- Upper half of a clamp that holds a 35 mm carbon arm tube, either to a drone's body plate or under the roof of a motor pod. The same part serves both places: 3,200 a year.
- Datum: the tube's axis, at the clamp's middle.
- The plate or roof lies 22 mm above the axis. The lower half's faces end 0.5 mm below it and have M3 threads at 36 mm along × 43 mm across; the screws come from above.
- A 4 mm pin stands upright over the middle. It passes from the plate into the tube's wall, fixes the tube's roll and length, and must stay in this part.
- Worst load: 147 N upwards on the tube, 548 mm from the middle, so 81 N m.
- Room: 51 mm along the tube, 55 mm across.
- Outdoors, with farm chemicals and vibration.

Every feature but the holes runs straight along the tube, so this is a slice of an extrusion: 6063, cut 48 mm long and drilled in a jig.

The section is a half ring, 2.5 mm thick towards its crown and solid at its sides, with a 10 mm keel above it and a 7 mm post on each side. Keel and posts reach the plate, so the push goes straight up into it. With the load spread over two thirds of the length, 81 N m gives about 81/0.032 = 2.5 kN at each end.

The faces stop 0.5 mm above the axis. With the other half that leaves a 1 mm gap, so the screws squeeze the tube and not each other's posts. Screw holes are 3.4 mm, through the posts. The pin's hole is reamed to 3.98 mm, a light press over 4.5 mm of keel.

The part in CadQuery (millimetres):

```python
"""Clamp cap, drawn upside down: the tube's axis is X, and the plate lies at Z = -22."""

import cadquery as cq

CLEAR = {3: 3.4, 4: 4.5, 5: 5.5}
EDGE = 0.5  # radius of the section's corners
PIN_PRESS = 0.02  # the seats of ISO 2338 m6 pins are reamed so much under size
TUBE_D = 35
CLAMP_L, CLAMP_W, CLAMP_H, CLAMP_GAP = 48, 50, 22, 0.5
CLAMP_POST, CLAMP_WALL, CLAMP_PITCH = 7, 2.5, (36, 43)
CLAMP_KEEL = 10
DOWEL_D = 4
DOWEL_SEAT = DOWEL_D - PIN_PRESS


def clamp_section():
    """Half a ring on a keel, between two posts; the tube's axis is the origin."""
    return (
        cq.Sketch()
        .circle(TUBE_D / 2 + CLAMP_WALL)
        .rarray(CLAMP_W - CLAMP_POST, 1, 2, 1)
        .rect(CLAMP_POST, 2 * CLAMP_H)
        .reset()
        .rect(CLAMP_W, 26)
        .rect(CLAMP_KEEL, 2 * CLAMP_H)
        .circle(TUBE_D / 2, mode="s")
        .push([(0, CLAMP_W / 2 - CLAMP_GAP)])
        .rect(2 * CLAMP_W, CLAMP_W, mode="s")
        .reset()
        .clean()
    )


cap = (
    cq.Workplane("YZ", origin=(-CLAMP_L / 2, 0, 0))
    .placeSketch(clamp_section())
    .extrude(CLAMP_L)
    .edges("|X")
    .fillet(EDGE)
)
cap = (
    cap.copyWorkplane(cq.Workplane("XY"))
    .pushPoints([(0, 0)])
    .hole(DOWEL_SEAT)
    .rarray(*CLAMP_PITCH, 2, 2)
    .hole(CLEAR[3])
)

result = cap
```
